One floor is needed for a single rolling stand used in the dry; it ties the cabinet's upright panels to the caster pads below it. Measured from the stand's axis, a round wall has its inner face at radius 496.8 mm, a cross panel is centred on x -170.75 with 40 mm tongues at y ±130 and ±250, and panels along 0, -60 and +35 degrees have such tongues at -120, 150 and 380, at 120 and 320, and at 370 mm; all are 1.5 mm thick. Two casters at radius 430 and ±35 degrees push up with up to 110 N each, their M5 bolts on 48 mm squares, set square to the radius, with 10 mm washers that must sit on the pads, and the two rooms between the cross panel and the -60 and +35 degree panels must stay open to a gluer's hand from below. The +35 degree panel stands over one caster; over the other a 6 mm plywood beam stands on the floor, centred 420 mm out along -30 degrees and square to that line, and the 0 and -60 degree panels hold its ends down.

The casters' load goes from the pads up into what stands above them, so the floor mainly locates and ties. That allows 1.5 mm card, cut by laser in one piece.

The outline is a circle of radius 496.7 mm, 0.1 mm inside the wall for glue. It is cut straight at x -177, just behind the cross panel, so that its slots stay closed. Slots of 40.2 by 1.7 mm give the tongues 0.2 mm of play and set every panel's place and angle without a jig.

Eight 12 mm holes clear the 10 mm washers, so the bolts clamp pad and caster and never squeeze the card.

Each closed room has a large hand hole. It keeps at least 34 mm of floor along the panels and the wall, which leaves room for glued tabs, and its corners are rounded to 25 mm so that they do not tear.

CAD program (FreeCAD, mm):

```python
"""Floor."""

from math import cos, radians, sin, sqrt
import FreeCAD as App
import Part
from FreeCAD import Vector

BOARD = 1.5
GLUE, PLAY = 0.1, 0.2
COUNTER_R = 500
WALL_R = COUNTER_R - BOARD - PLAY
WALL_IN = WALL_R - BOARD
CORE_R = WALL_IN - GLUE
CASTER_PITCH = 48
FRONT_CASTER_R = 430
FRONT_CASTER_ANGLE = 35
HEAD_HOLE_D = 12
BULKHEAD_X, FLOOR_EDGE_X = -170, -177
SIDE_ANGLE = 60
TENON = 40
BULKHEAD_TENONS, SPINE_TENONS, SIDE_TENONS, GUSSET_TENON = (-250, -130, 130, 250), (-120, 150, 380), (120, 320), 370
HAND_HOLE_MARGIN = 35
HAND_HOLE_ROUND = 25
NEAR_ROOM, FAR_ROOM = (-1, SIDE_ANGLE), (1, FRONT_CASTER_ANGLE + 5)  # the side of the spine, and the angle at which the room's floor begins
UP = Vector(0, 0, 1)


def polar(r, angle):
    return Vector(r * cos(radians(angle)), r * sin(radians(angle)), 0)


def slots(places, angle, origin=Vector(0, 0, 0)):
    """Slots for tenons along a line."""
    length, width = TENON + PLAY, BOARD + PLAY
    slot = Part.makeBox(length, width, BOARD, Vector(-length / 2, -width / 2, 0))
    slot = slot.rotated(Vector(0, 0, 0), UP, angle)
    return [slot.translated(origin + polar(r, angle)) for r in places]


FRONT_CASTERS = [polar(FRONT_CASTER_R, side * FRONT_CASTER_ANGLE) for side in (-1, 1)]
FRONT_PLATES = [App.Placement(place, App.Rotation(UP, side * FRONT_CASTER_ANGLE)) for place, side in zip(FRONT_CASTERS, (-1, 1))]
BOLT_CORNERS = [Vector(x * CASTER_PITCH / 2, y * CASTER_PITCH / 2, 0) for x in (-1, 1) for y in (-1, 1)]


def hand_hole(side, angle, lap=0):
    """The floor of a closed room, less a margin along the spine, the bulkhead, the wall and a line from the axis at that angle."""
    margin = HAND_HOLE_MARGIN - lap
    apex = polar(margin / cos(radians(angle / 2)), side * (90 + angle / 2))
    rear = Vector(BULKHEAD_X + margin, apex.y, 0)
    corners = [apex, apex + polar(2 * CORE_R, side * angle), rear + polar(2 * CORE_R, side * 90), rear, apex]
    hole = Part.Face(Part.makePolygon(corners[::side])).extrude(UP * BOARD)
    hole = hole.common(Part.makeCylinder(CORE_R - margin, BOARD))
    uprights = [e for e in hole.Edges if e.BoundBox.ZLength > BOARD / 2]
    return hole.makeFillet(HAND_HOLE_ROUND + lap, uprights)


edge_y = sqrt(CORE_R**2 - FLOOR_EDGE_X**2)
low, high = Vector(FLOOR_EDGE_X, -edge_y, 0), Vector(FLOOR_EDGE_X, edge_y, 0)
outline = Part.Wire([
    Part.Arc(low, Vector(CORE_R, 0, 0), high).toShape(),
    Part.LineSegment(high, low).toShape(),
])
part = Part.Face(outline).extrude(UP * BOARD)

cuts = slots(BULKHEAD_TENONS, 90, Vector(BULKHEAD_X - BOARD / 2, 0, 0))
cuts += slots(SPINE_TENONS, 0)
cuts += slots(SIDE_TENONS, -SIDE_ANGLE)
cuts += slots([GUSSET_TENON], FRONT_CASTER_ANGLE)
cuts += [Part.makeCylinder(HEAD_HOLE_D / 2, BOARD, plate.multVec(place)) for plate in FRONT_PLATES for place in BOLT_CORNERS]
cuts += [hand_hole(*NEAR_ROOM), hand_hole(*FAR_ROOM)]

result = part.cut(cuts)
Part.show(result)
```
